Above the turning frame of a robot a bundle of cables makes a free loop, and a screen must keep hands and tools out of it while the fitter can still see the cables. It joins two level shelves whose outer rims are arcs of 200 mm radius about the robot's vertical axis, spanning the same 70°; from the underside of the lower shelf, they lie at 0 to 8 mm and 200 to 208 mm. Nothing thicker than 8 mm may pass through, it must stand knocks by hand in a dusty workshop, and 500 are needed a year.

A curved sheet on the rims of the two shelves closes the loop off with the least metal. It is 208 mm high and 3.04 mm thick, rolled to a 200 mm inside radius so that it lies against both rims and can be welded there.

To keep the cables in sight I cut 21 upright slots. Each spans 1.5°, about 5.2 mm at this radius, so an 8 mm rod stays out. The bars between them are just as wide. Even spacing also lets the sheet roll to an even curve.

The slots run from 16 to 192 mm. That leaves 8 mm of plain sheet between them and each shelf for the weld, and 14 to 16 mm at the upright ends.

S235 welds readily to steel shelves. Laser cutting makes outline and slots in one pass while the sheet is flat. Paint follows after welding, so it covers the seams.

CAD program (CadQuery, mm):

```python
"""Cable guard."""

import math
import cadquery as cq


def polar(radius, angle):
    return radius * math.cos(math.radians(angle)), radius * math.sin(math.radians(angle))


GUARD_RADIUS = 200
GUARD_ANGLES = (58, 128)
GUARD_Z = (412, 620)
GUARD_SHEET = 3.04
GUARD_SLOT, GUARD_SLOTS = (1.5, 16, 192), [62 + 3 * k for k in range(21)]


def sector(inner, outer, bottom, top, angles=GUARD_ANGLES):
    """A ring sector between two radii, two heights and two angles."""
    start, end = angles
    middle = (start + end) / 2
    return (
        cq.Workplane("XY", origin=(0, 0, bottom))
        .moveTo(*polar(outer, start))
        .threePointArc(polar(outer, middle), polar(outer, end))
        .lineTo(*polar(inner, end))
        .threePointArc(polar(inner, middle), polar(inner, start))
        .close()
        .extrude(top - bottom)
    )


guard = sector(GUARD_RADIUS, GUARD_RADIUS + GUARD_SHEET, 0, GUARD_Z[1] - GUARD_Z[0])
for angle in GUARD_SLOTS:
    guard = guard.cut(
        sector(
            GUARD_RADIUS - 1,
            GUARD_RADIUS + GUARD_SHEET + 1,
            GUARD_SLOT[1],
            GUARD_SLOT[2],
            (angle, angle + GUARD_SLOT[0]),
        )
    )

result = guard
```
